Warm air leaves a generator through windows in a drum 784 mm across, and the left half of that drum needs a screen that lets the air out but keeps fingers from a fan of 325 mm radius turning inside at 1,500 rpm. Seen from the shaft's axis, the windows are centred 30° above and below the horizontal and at the very top and bottom, where the right half's cover takes over; each is 104 mm long and 300 mm across, and M6 threads lie at 60° above and below, 6 mm behind the windows' middle, toward the generator. Beside the drum, an exhaust stay with its bracket stands 345 to 392 mm out from the axis; it reaches down to 333 mm above the axis, and ends 24 mm behind the windows' middle. The turbochargers' oil drain hose hangs across the drum's side. Coupling bolts are passed in through the windows, so the screen has to come off sideways; 120 are needed a year.

The screen has to be open to air, closed to fingers and removable from the side. I make it from 1.5 mm S235 sheet, slotted flat by laser and then rolled to the drum's radius of 392 mm.

The slots are 8 mm wide. ISO 13857 asks for 20 mm of distance behind such a slot, and the fan is 392 - 325 = 67 mm away; 10 mm slots would need 80 mm. There are 164 of them, 48 mm long, in two rows and only over the windows. They give 164 x 48 x 8 = 63,000 mm², about two-thirds of the window area behind them.

The sheet wraps 179°, so it goes on from the side. It can't come straight out, as its upper part, about 60° up, would meet the exhaust stay's bracket after about 150 mm. The oil drain hose is taken off at its lower end first; then the screen is drawn 100 mm out, moved 130 mm toward the generator and taken away. Its front edge lies 92 mm before the windows' middle, so it is past the stay after 92 + 24 = 116 mm. With a right half of the same wrap, the joint at top and bottom is 6.8 mm wide, narrower than a slot. Two 6.6 mm holes lie on the solid bars between windows.

The model, in CadQuery:

```python
"""Left outlet screen, drawn on the +x side: half a turn about the shaft's axis, which is y, brings it to the left.

The windows' middle lies at y = -112, and the generator toward -y.
"""

import cadquery as cq


def row(first, step, count):
    return [first + step * k for k in range(count)]


def about(middle, step, count=2):
    return row(middle - step * (count - 1) / 2, step, count)


def middle(bay):
    return (bay[0] + bay[1]) / 2


SIDES = (1, -1)
BAND_R = 392
BAND_Y = (-216, -20)
SCREEN_T = 1.5
SCREEN_WRAP = 179
SCREEN_SCREWS = about(0, 120)
SCREEN_SLOT, SCREEN_SLOT_ANGLES = (48, 8), [(30, 1.6, 28), (77.5, 1.6, 13)]  # middle, step, count
ADAPTOR_WINDOW = (-112, 0, 104, 300, 20)
CLEAR = {5: 5.5, 6: 6.6, 8: 9, 10: 11, 12: 13.5, 16: 17.5, 20: 22}

screen = (
    cq.Workplane("XY")
    .moveTo(BAND_R + SCREEN_T / 2, middle(BAND_Y))
    .rect(SCREEN_T, BAND_Y[1] - BAND_Y[0])
    .revolve(SCREEN_WRAP, (0, 0, 0), (0, 1, 0))
    .rotate((0, 0, 0), (0, 1, 0), -SCREEN_WRAP / 2)
)

for y in about(ADAPTOR_WINDOW[0], 52):
    for side in SIDES:
        for angle, step, count in SCREEN_SLOT_ANGLES:
            slots = (
                cq.Workplane("XZ", origin=(0, y, 0))
                .polarArray(BAND_R, about(side * angle, step, count)[0], step, count, fill=False)
                .rect(10, SCREEN_SLOT[1])
                .extrude(SCREEN_SLOT[0] / 2, both=True)
            )
            screen = screen.cut(slots)

for angle in SCREEN_SCREWS:
    screw_hole = (
        cq.Workplane("YZ", origin=(BAND_R - 20, middle(BAND_Y), 0))
        .circle(CLEAR[6] / 2)
        .extrude(25)
        .rotate((0, 0, 0), (0, 1, 0), angle)
    )
    screen = screen.cut(screw_hole)

result = screen
```
